A gripper's wedge is put in through an opening in the finger side of its housing. This cover closes that opening and keeps dust out and grease in.

Datum: centre of the recess floor it rests on, z pointing out of the housing.
- Recess: 43.8 x 56.8 mm, corners R6.4, 1.5 mm deep.
- Four M3 threads at (±15.5, ±22.5), for countersunk screws with heads 6.72 mm across.
- Inside, the wedge and jaws come within 0.5 mm of the recess floor.
- Outside, the fingers pass at z 3.
- No working load; dry air and grease.
- 400 a year, to be made without tooling. It is visible and should be coloured.

With no load to carry, the screws set the thickness. Their countersinks are (6.72 - 3.4) / 2 = 1.66 mm deep, so a 1.5 mm sheet couldn't hold them. A 2.5 mm sheet leaves 0.84 mm of straight hole below and still stays 0.5 mm clear of the passing fingers.

The plate is flat on both sides, because wedge and jaws leave only 0.5 mm behind it. It measures 43 x 56 mm with R6 corners, which gives 0.4 mm of play all round; the screws centre it.

A laser cuts the outline from 5052-H32 sheet without tooling. The holes are drilled and countersunk in a jig, and the part is anodised red.

CAD program (build123d, mm):

```python
"""Red cover. The origin lies in its outer face, and z points into the housing, against the brief's z."""

from build123d import *

LID_L, LID_W, LID_R, LID_T = 43, 56, 6, 2.5
LID_SCREWS = [(sx * 15.5, sy * 22.5) for sx in (-1, 1) for sy in (-1, 1)]
SINK_M3 = (3.4, 6.72)
DOWN = (0, 0, -1)
UNDER = (Align.CENTER, Align.CENTER, Align.MAX)


def level(spots, z):
    return [(x, y, z) for x, y in spots]


def hole(mouths, out, d, depth, lead=0.0, point=False):
    """Holes in a face that looks along out, with a chamfer at the mouth or a drill's point at the end."""
    with Locations(*[Plane(mouth, z_dir=out) for mouth in mouths]):
        Cylinder(d / 2, depth, align=UNDER, mode=Mode.SUBTRACT)
        if lead:
            Cone(d / 2, d / 2 + lead, lead, align=UNDER, mode=Mode.SUBTRACT)
        if point:
            with Locations((0, 0, -depth)):
                Cone(0, d / 2, 0.3 * d, align=UNDER, mode=Mode.SUBTRACT)


with BuildPart() as cover:
    with BuildSketch():
        RectangleRounded(LID_L, LID_W, LID_R)
    extrude(amount=LID_T)
    hole(level(LID_SCREWS, 0), DOWN, SINK_M3[0], LID_T, (SINK_M3[1] - SINK_M3[0]) / 2)

result = cover.part
```
